A sprung caster's wheelset moves up and down in its fork. This plate is one side of that fork. Datum is the axle of the empty cart: x rearwards, y up, z outwards from the caster's middle.

- Fork head: flat underside at y 192, radius 120 about a swivel axis at x −80.
- Bronze slider on the axle: 84 wide, 80 high; moves 38 up and 15 down. Its flange ends at z 72 and an axle box starts at z 102; leave at least 2 mm of float at each.
- Rubber buffer, 30 x 30 with M8 stud, squeezed 9 mm at the top.
- A removable stay below holds the slider in, with M10 screws at x ±62.
- The spring's seat joins the outer face at y 153 to 178; 13 kN at z 157.
- A 12 mm step pushes the axle back with 5.5 kN a leg.

Grit and water. 240 a year.

Between flange and axle box, 25 mm of S355 from z 74 to 99 leaves the float. The spring stands 70.5 mm outside the plate's middle, so it bends the leg with 0.92 kN m. Over the 138 mm that meet the fork head this is 64 MPa. The front edge slopes forward to x −135 to reach the head.

The slot is 84.8 wide, open at y −55 and closed at 78, which are the slider's two end positions. A narrower notch, 42 wide, runs on to y 99 for the buffer. Round reliefs of 8 mm radius clear the slot's corners for the cutter and leave 27.6 mm of horn. There the step's push gives 5.5 kN x 78 mm on 3.2 cm³, or 135 MPa, even without the stay.

The outline is laser-cut with stock on the horns. Both legs are milled in line after welding, since heat moves them. Stay and buffer screw into the plate's edges.

The part in FreeCAD (millimetres):

```python
"""Fork leg. The origin is on the axle of the empty cart, in the plate's inner face: Z = 0 here is z 74 in the brief. stock is what the blank has on each horn."""

import FreeCAD as App
import Part
from FreeCAD import Vector

PITCH = {3: 0.5, 4: 0.7, 5: 0.8, 6: 1, 8: 1.25, 10: 1.5, 12: 1.75, 16: 2, 20: 2.5, 24: 3}
WHEEL_D = 300
AXLE_Z = WHEEL_D / 2
TRAIL = 80
FORK_Z = 342
LEG_T = 25
LEG_ROOT = 110
HORNS_W = 156
HORN_PLAY = 0.8
HORN_RELIEF = 8
CASTER_BUMP = 38
CASTER_DROOP = 15
STAY_SCREW = 62
STAY_THREAD = 20
SLIDER_W = 84
AXLE_BOX_H = 80
HORN_FOOT = -AXLE_BOX_H / 2 - CASTER_DROOP
HORN_CROWN = AXLE_BOX_H / 2 + CASTER_BUMP
CASTER_BUFFER, BUFFER_NOTCH, BUFFER_SQUEEZE = (30, 30, 8, 16), 42, 9
BUFFER_SEAT = HORN_CROWN + CASTER_BUFFER[1] - BUFFER_SQUEEZE
FIXING_D = 6.6
FIXING = {"Unit seat": (250, 190), "Caster seat": (250, 110), "Floor plate": (80, 138), "Cradle plate": (92, 132), "Side plate": (80, 65), "Turntable": (88, 88), "Caster plate": (112, 60),
          "Bearing plate": (40, 48), "Fork leg": (60, 50, (0, 100))}
UP = Vector(0, 0, 1)
NORTH = Vector(0, 1, 0)


def corners(x, y, about=(0, 0)):
    return [Vector(about[0] + a * x, about[1] + b * y, 0) for a in (-1, 1) for b in (-1, 1)]


def holes(shape, d, places, depth, direction=UP):
    for at in places:
        shape = shape.cut(Part.makeCylinder(d / 2, depth, at, direction))
    return shape


def blind_threads(shape, d, places, depth, direction):
    shape = holes(shape, d, places, depth, direction)
    return holes(shape, d - PITCH[d], places, depth + 3 * PITCH[d], direction)


stock = 0

root, slot = FORK_Z - AXLE_Z, (SLIDER_W + HORN_PLAY) / 2

outline = [
    Vector(-HORNS_W / 2, HORN_FOOT, 0),
    Vector(HORNS_W / 2, HORN_FOOT, 0),
    Vector(HORNS_W / 2, root, 0),
    Vector(-LEG_ROOT / 2 - TRAIL, root, 0),
]
part = Part.Face(Part.makePolygon(outline + outline[:1])).extrude(Vector(0, 0, LEG_T))

part = part.cut(Part.makeBox(2 * (slot - stock), 2 * HORN_CROWN, LEG_T, Vector(-(slot - stock), -HORN_CROWN, 0)))
notch = Part.makeBox(BUFFER_NOTCH, 2 * BUFFER_SEAT, LEG_T, Vector(-BUFFER_NOTCH / 2, -BUFFER_SEAT, 0))
notch = notch.makeFillet(5, [e for e in notch.Edges if e.BoundBox.ZLength > LEG_T / 2])
part = part.cut(notch)
part = holes(part, 2 * HORN_RELIEF, [Vector(-slot, HORN_CROWN, 0), Vector(slot, HORN_CROWN, 0)], LEG_T)

part = blind_threads(part, 10, [Vector(s * STAY_SCREW, HORN_FOOT, LEG_T / 2) for s in (-1, 1)], STAY_THREAD, NORTH)
part = blind_threads(part, CASTER_BUFFER[2], [Vector(0, BUFFER_SEAT, LEG_T / 2)], CASTER_BUFFER[3] + 2, NORTH)
part = holes(part, FIXING_D, corners(*FIXING["Fork leg"]), LEG_T)

result = part.removeSplitter()
Part.show(result)
```
